Keyed gears and one reducer hub in a robot's drives must not creep off their motor shafts. The shafts are 12 or 14 mm in diameter and end 0.5 mm below the hub's face, with an M5 thread in the middle. The keyways reach 7.8 mm from the axis in the gears and 9.3 mm in the reducer hub. Beyond the hub's face 10 mm are free. Spur teeth and keys take the torque, so only small axial forces arise. One part should suit all five places in the robot, which makes fifty a year.

The part must bear on the hub and not on the shaft, which ends 0.5 mm lower; tightening the screw then clamps the hub. A diameter of 20 mm reaches past the deeper keyway, at 9.3 mm from the axis, so the same washer also keeps the key in.

It is 4 mm thick. A countersunk M5 head sinks 2.85 mm into it and leaves a straight land of 1.15 mm underneath. The head lies flush, so washer and screw use only 4 of the 10 mm free.

C45 bar is turned in two chuckings, the countersunk side first.

CAD program (build123d, mm):

```python
"""Gear washer."""

from build123d import *

CLEAR = {3: 3.4, 4: 4.5, 5: 5.5, 6: 6.6, 8: 9}  # ISO 273 medium
SUNK_HEAD = 2.24  # ISO 10642, in thread diameters
LEAD_IN = 0.5


def section(*corners):
    """Half section of a turned piece; a corner is (diameter, z) or (diameter, z, chamfer)."""
    points, plain = [], [Vector(c[0] / 2, c[1]) for c in corners]
    for k, (corner, p) in enumerate(zip(corners, plain)):
        ends = (plain[k - 1], plain[(k + 1) % len(plain)])
        points += [p + (end - p).normalized() * corner[2] for end in ends] if len(corner) > 2 else [p]
    return Face(Wire.make_polygon([(p.X, 0, p.Y) for p in points]))


def lathe(*corners, mode=Mode.ADD):
    revolve(section(*corners), Axis.Z, mode=mode)


def spun(*corners):
    """A piece that is only its turned section."""
    with BuildPart() as piece:
        lathe(*corners)
    return piece.part


m = 5
outside = 20
thickness = 4

result = spun((CLEAR[m], 0), (outside, 0, 0.3), (outside, thickness, LEAD_IN), (SUNK_HEAD * m, thickness), (CLEAR[m], thickness - (SUNK_HEAD * m - CLEAR[m]) / 2))
```
